- Lies between a quadcopter's roof plate and its strapped-on battery: grips the pack, cushions it, and keeps it off the screw heads.
- Datum: keel line x = 0, aircraft centre y = 0, nose at -y; roof surface z = 0.
- Roof plate 52 mm wide. Screw heads 5.7 mm across and 1.65 mm high at (±18, -52) and (±19.4, 63).
- Taller screws at y = -87 and a power socket from y = 89.5 back must stay clear.
- Battery 44 mm wide, from y = -59.5 to 78.5. The pilot slides it forward to trim the balance.
- Two straps, 20 mm wide, rise past the battery at y = -34 and 46, with their inner faces at x = ±23 on the roof.
- With a 0.2 kg action camera strapped on top, the battery presses with up to 66 N at full thrust.
- One per aircraft, 2,000 a year; dry, dusty fields.

Foam spreads the load and grips a smooth pack. Over the battery's 44 x 138 mm footprint, 66 N is only 0.011 MPa, so a soft grade will do. At 6 mm thick it leaves more than 4 mm above the screw heads, and 6.5 mm holes let the heads sit inside it.

The pad runs from y = -73 to 88. That is 13.5 mm beyond the front of the pack, so the pack can slide that far forward and still be fully supported. The rear edge stops 1.5 mm short of the power socket.

It is 50 mm wide, but at each strap it narrows to 44 mm over a length of 23 mm. The straps then run straight up beside the battery and don't crush the foam's edge, with 1.5 mm to spare fore and aft.

All this is one flat outline with four holes, so it is die-cut from self-adhesive sheet and stuck to the roof.

The model, in FreeCAD:

```python
"""Battery pad."""

import math
import FreeCAD as App
import Part
from FreeCAD import Vector

SIDES = (1, -1)
THIN_T = 2
PAD_T = 6
STANDOFF_D = 5
HEAD_HOLE = 6.5
WING_SCREW = (18, 52)
BAY_POST_Y, PANEL_PLAY = 63, 0.1  # the side panels stand upright against these standoffs while the roof comes down
PANEL_X = 23
PACK_W = 44
PAD_W, PAD_FRONT, PAD_REAR, PAD_R, PAD_NOTCH_R = 50, -73, 88, 3, 1
STRAP_YS = (-34, 46)
STRAP_NOTCH = 23


def pair(x, y):
    return [(side * x, y) for side in SIDES]


def corners_at(shape, points):
    return [e for e in shape.Edges
            if any(math.dist((e.CenterOfMass.x, e.CenterOfMass.y), p) < 0.01 for p in points)]


FRONT_WINGS = pair(WING_SCREW[0], -WING_SCREW[1])
BAY_POSTS = pair(PANEL_X - THIN_T / 2 - PANEL_PLAY - STANDOFF_D / 2, BAY_POST_Y)
INNER_POSTS = BAY_POSTS + FRONT_WINGS
PAD_SIDE = [(PAD_W / 2, PAD_FRONT, PAD_R),
            *[(width / 2, y + end * STRAP_NOTCH / 2, PAD_NOTCH_R) for y in STRAP_YS for width, end in ((PAD_W, -1), (PACK_W, -1), (PACK_W, 1), (PAD_W, 1))],
            (PAD_W / 2, PAD_REAR, PAD_R)]
PAD_OUTLINE = PAD_SIDE + [(-x, y, radius) for x, y, radius in reversed(PAD_SIDE)]

points = [Vector(x, y, 0) for x, y, _ in PAD_OUTLINE]
outline = Part.makePolygon(points + points[:1])
pad = Part.Face(outline).extrude(Vector(0, 0, PAD_T))
for radius in (PAD_R, PAD_NOTCH_R):
    pad = pad.makeFillet(radius, corners_at(pad, [(x, y) for x, y, r in PAD_OUTLINE if r == radius]))
pad = pad.cut([Part.makeCylinder(HEAD_HOLE / 2, PAD_T, Vector(x, y, 0)) for x, y in INNER_POSTS])

result = pad
Part.show(result)
```
